Please design the sliding length of a feeler arm. It carries a roller that meets the ceiling and swings the arm down.

Measure along the arm from its pivot. A sleeve with a 19.2 mm bore is open at 165 mm and bottoms at 30 mm; its clamp screw presses at 147 mm. At the far end a socket, also bored 19.2 mm, begins at 408 mm. Its clamp screw presses at 422 mm, and its mitred end meets the roller's plate at 468 mm on the axis. In tall rooms the user draws the arm out by 60 mm, and both clamps must still grip.

The linkage gives way when the ceiling's push reaches 31 N m about the pivot. The arm stands in falling mortar and must slide freely after a wipe. Two per machine, 600 a year.

The bores call for a 19 mm outside diameter. Polished 304 tube comes at that size, slides after a wipe and needs no coating, so the only operations are sawing and deburring the ends, as a burr would catch in the bores' 0.1 mm of play a side.

The length follows from the clamps. The tube runs from 70 to 452 mm, 382 mm in all. Drawn out by 60 mm, its inner end lies at 130 mm, still 17 mm behind the sleeve's clamp screw. At the far end it reaches 44 mm into the socket and stops short of the mitre, so it can't foul the roller's plate.

Bending is greatest at the sleeve's mouth with the arm drawn out. 31 N m at the pivot leaves 21.3 N m there. With a 2 mm wall the section modulus is 412 mm³, so the stress is 52 MPa, about a quarter of yield. I drill no holes: the clamps hold by friction, so the user can set any length.

The model, in FreeCAD:

```python
"""Arm tube."""

import FreeCAD as App
import Part
from FreeCAD import Vector

ARM_TUBE_D = 19
ARM_L = 468
ARM_WALL = 2


def tube(d, bore, z0, z1):
    outer = Part.makeCylinder(d / 2, z1 - z0, Vector(0, 0, z0))
    inner = Part.makeCylinder(bore / 2, z1 - z0, Vector(0, 0, z0))
    return outer.cut(inner)


def make_arm_tube():
    return tube(ARM_TUBE_D, ARM_TUBE_D - 2 * ARM_WALL, 70, ARM_L - 16)


result = make_arm_tube()
Part.show(result)
```
